- Closes the underside of a drone's right outer wing ahead of the aileron, and stiffens it in twist.
- Datum: leading edge at the inboard end; x outboard, y aft.
- Wing section: 190 chord and 23 thick at x 0; 149 and 18 at x 370, where the leading edge has swept back 50. Camber is 2%.
- End pieces offer 12 mm tongues at both ends. Ribs stand at x 140, 215 and 290, and a rear web has its back at y 139.
- The upper skin meets this one at the nose, over an inner strip.
- Aileron: hinge at y 148, swing ±20°, nose radius 5.3 inboard to 5.8 outboard.
- Servo hatch: 56 × 44 with 4 mm corners, centred at x 68, y 108; it must come off. A servo frame, 64 × 52 on the same centre, is bonded inside the skin round the opening.
- Mean air load about 310 Pa in level flight. Sun, showers, dust.
- 100 a year.

This is a long, shallow shell, open on top, so it releases from a one-sided mould. I vacuum-form it from polycarbonate sheet, rout the edges and opening, and paint it. At 0.8 mm it weighs about 42 g.

The ribs, web, nose strip, servo frame and end tongues support it, and bonding it to all of them closes the wing into a box that resists twist. At the nose it stops 0.075 short of the section's middle plane. With the same on the upper skin, that leaves a 0.15 mm glue seam.

The rear edge ends 2.5 mm ahead of the hinge, 6.5 behind the web. There it covers the aileron's round nose with about 0.5 mm of gap, so the surface swings freely.

The servo opening is 56.6 × 44.6 with 4.3 corners, a 0.3 mm gap round the hatch.

The model, in build123d:

```python
"""Lower wing skin right.

The origin is the leading edge at the outer wing's root, 150 inboard of this skin; outboard is -x, y is aft and z up.
The brief's datum lies at x -150, y 20.2.
"""

import math
from collections import namedtuple
from functools import cache
from build123d import *

GLUE, SEAM = 0.15, 0.3  # bond line; gap round covers and hatches
SKIN = 0.8
TAIL_SKIN = 0.6
CAMBER = 0.02
PANEL_ROWS = [(0, 0, 206, 0, 25), (520, 70, 219, 0, 18)]
NOSE_SEAM = GLUE
TAIL_LE = 787
TAIL_TE = 985
TAIL_THICK = 18
RUDDER_SPAN = 316
Surface = namedtuple("Surface", "x0 x1 y z throw ribs servo_x servo_y way skin")
AILERON = Surface(150, 520, 168, 2.4, 20, (290, 365, 440), 230, 120, 1, SKIN)
RUDDER = Surface(-RUDDER_SPAN / 2, RUDDER_SPAN / 2, 925, 0, 25, (-90, 90), -12, 877, -1, TAIL_SKIN)
SKIN_END = 2.5
BAY = (-12, 8, 56, 44)
BAY_CORNER = 4


def block(x0, x1, y0, y1, z0, z1):
    return Solid.make_box(x1 - x0, y1 - y0, z1 - z0, Plane((x0, y0, z0)))


def pad(x, y, width, length, z0, z1, r):
    """An upright prism with round corners."""
    with BuildPart() as prism:
        with BuildSketch(Plane((x, y, z0))):
            RectangleRounded(width, length, r)
        extrude(amount=z1 - z0)
    return prism.part


def foil_point(u, side, chord, thick, camber):
    """A point of a four-digit aerofoil with a trailing edge 1.2 thick; u runs from nose to tail."""
    half = 5 * thick * (0.2969 * math.sqrt(u) - 0.126 * u - 0.3516 * u ** 2 + 0.2843 * u ** 3 - 0.1036 * u ** 4) + 0.6 * u
    line = (0.8 * u - u * u) / 0.16 if u < 0.4 else (0.2 + 0.8 * u - u * u) / 0.36
    return Vector(0, chord * u, chord * camber * line + side * half)


def foil(x, le, te, z, thick, wall=0.0, camber=CAMBER):
    """A wing's section across x; with wall, the room inside it."""
    def point(u, side):
        p = foil_point(u, side, te - le, thick, camber)
        run = (foil_point(u + 1e-6, side, te - le, thick, camber) - p).normalized()
        return Vector(x, le, z) + p + Vector(0, run.Z, -run.Y) * side * wall

    end = 1.0
    while wall and (point(end, 1) - point(end, -1)).Z < 1.5:
        end -= 0.002
    stations = [end * (1 - math.cos(k * math.pi / 28)) for k in range(1, 15)]
    points = [*(point(u, 1) for u in stations[::-1]), Vector(x, le + wall, z), *(point(u, -1) for u in stations)]
    curve = Edge.make_spline(points, parameters=list(range(len(points))))
    return Wire([curve, Edge.make_line(curve @ 1, curve @ 0)])


def row_of(surface, x):
    """The section at x of the outer panel or of a tail slope: x, leading edge, trailing edge, height, thickness."""
    if surface is RUDDER:
        return x, TAIL_LE, TAIL_TE, 0, TAIL_THICK
    root, tip = PANEL_ROWS
    return tuple(a + (b - a) * x / tip[0] for a, b in zip(root, tip))


def section_of(surface, x, wall=0.0):
    return foil(*row_of(surface, x), wall, camber=0 if surface is RUDDER else CAMBER)


@cache
def panel(surface, wall=0.0):
    """The straight part of the outer wing or of a tail slope, run on past both ends."""
    return Solid.make_loft([section_of(surface, x, wall) for x in (min(surface.x0, 0) - 60, surface.x1 + 60)], ruled=True)


def skin(surface, side):
    """The upper (1) or lower (-1) skin, from the nose to the hinge."""
    z0, z1 = sorted((side * NOSE_SEAM / 2, side * 30))
    with BuildPart() as half:
        add(panel(surface) & block(surface.x0 + GLUE, surface.x1 - GLUE, -50, surface.y - SKIN_END, z0, z1))
        add(panel(surface, surface.skin), mode=Mode.SUBTRACT)
        if side < 0:
            add(bay_outline(surface, SEAM), mode=Mode.SUBTRACT)
    return half.part


def bay_point(surface, x, y):
    return surface.servo_x + surface.way * x, surface.servo_y + y


def bay_outline(surface, grow):
    return pad(*bay_point(surface, *BAY[:2]), BAY[2] + 2 * grow, BAY[3] + 2 * grow, -20, surface.z - 2, BAY_CORNER + grow)


@cache
def make_lower_wing_skin_left():
    return skin(AILERON, -1)


shape = make_lower_wing_skin_left()

result = shape.mirror(Plane.YZ)
```
